To put out the arc of a short circuit, a breaker chops it into short arcs between a row of metal plates. Design the plate; every one in the row is the same.

- Eleven stand in a row at 1.8 mm pitch, between two arc rails whose faces are 22.1 mm apart.
- The arc climbs the rails from below, along the middle of the plates, and must be drawn in between them.
- The plates are held by two insulating sheets, 0.8 mm thick and 16 mm high, with inner faces 12.2 mm apart. Each sheet has a slot for each plate, 0.76 mm wide and 5.96 mm high, at mid height. Nothing may stand out beyond the sheets.
- The case leaves 16.3 mm of height.
- Fault current up to 10 kA, for milliseconds.
- 33 plates per breaker make 33,000,000 a year, so cost per piece counts most.

At thirty-three million a year the plate should fall from the strip in one blanking step, flat and without bends. I use 0.8 mm DC01 steel. Steel is magnetic, so the arc's own field pulls it towards the plate; copper would not do that. Barrel-plated nickel keeps off rust.

At 1.8 mm pitch the thickness leaves 1.0 mm of air between plates. Eleven plates and two rails make twelve short arcs.

The plate is 12.2 mm wide, to fit between the sheets, and 16 mm high like them. A V-shaped notch opens at the lower edge, about 7 mm wide and 8.8 mm deep. Steel on both sides of it draws the arc up to the rounded tip, where some 7 mm of solid plate is left.

A tab on each side, 6 mm high and 0.8 mm long, presses into its slot with 0.04 mm of interference and ends flush with the sheet.

The model, in CadQuery:

```python
"""Arc plate. The V draws the arc in."""

import cadquery as cq

PLATE_T = 0.8
PLATE_W = 12.2
PLATE_L = 16
SHEET_T = 0.8
TAB_L = 6


def plate_outline():
    w, h = PLATE_W / 2, PLATE_L / 2
    side = [(3.5, -h, 0.5), (w, -h, 0.5), (w, -TAB_L / 2), (w + SHEET_T, -TAB_L / 2, 0.4), (w + SHEET_T, TAB_L / 2, 0.4), (w, TAB_L / 2), (w, h, 0.5)]
    return [(0, 2, 0.6), *side, *[(-x, *rest) for x, *rest in reversed(side)]]


def extruded_outline(points, thickness):
    """A polygon plate, centred on XY; a third number rounds that corner."""
    body = (
        cq.Workplane("XY")
        .workplane(offset=-thickness / 2)
        .polyline([p[:2] for p in points])
        .close()
        .extrude(thickness)
    )
    for x, y, *radius in points:
        if radius:
            corner = cq.selectors.NearestToPointSelector((x, y, 0))
            body = body.edges("|Z").edges(corner).fillet(radius[0])
    return body


plate = extruded_outline(plate_outline(), PLATE_T)

result = plate
```
